Through this part a tester draws up to 10 ml of medium from one vessel in about 12 s. It hangs in a union on a bar that moves down by up to 100 mm; the union grips a 3 mm tube, which butts 3 mm above the bar's top face. With the bar raised, and measured down from that face, the surface of the usual 900 ml of medium is at 172 mm, that of a full litre at 159 mm, and the stirring blade's upper edge at 259.5 mm. Samples must come from midway between surface and blade, and the inlet must hang clear of the medium between samplings. A push-on filter for a 3 mm tube adds 4 mm at the lower end. The tube also passes 4.5 mm holes in two covers. The medium is dilute acid at 37 °C. Twelve per tester make 1,800 a year.

With 900 ml, midway between surface and blade is (172 + 259.5) / 2 = 216 mm below the raised bar. I put the tube's end at 148 mm, so the bar reaches the sampling depth after 68 mm of its 100 mm.

At rest the filter's end is at 152 mm, 20 mm above 900 ml of medium and 7 mm above a full litre. At full travel it is at 252 mm, still 7 mm above the blade. With the 3 mm inside the union the tube is 151 mm long.

It is stock tube of 3 mm with a 2 mm bore, in stainless 316 for the acid, cut to length and passivated. Nothing is bent or threaded: the union grips it above and the filter pushes on below. The bore holds 3.14 × 151 = 474 mm³, about 0.5 ml to flush between samples.

CAD program (CadQuery, mm):

```python
"""Cannula, its lower end at z = 0 and the bar's top face at z = 148.
HEAD_Z, MANIFOLD_TOP (the raised bar's top face) and CANNULA_TIP are heights above the bench."""

import cadquery as cq

HEAD_Z = 508
GUIDE_BUSH = dict(length=30)
MANIFOLD_TOP = HEAD_Z - GUIDE_BUSH["length"]
CANNULA_D = 3
CANNULA_TIP = 330
d = CANNULA_D
length = MANIFOLD_TOP + 3 - CANNULA_TIP
bore = 2

result = cq.Workplane("XY").circle(d / 2).circle(bore / 2).extrude(length)
```
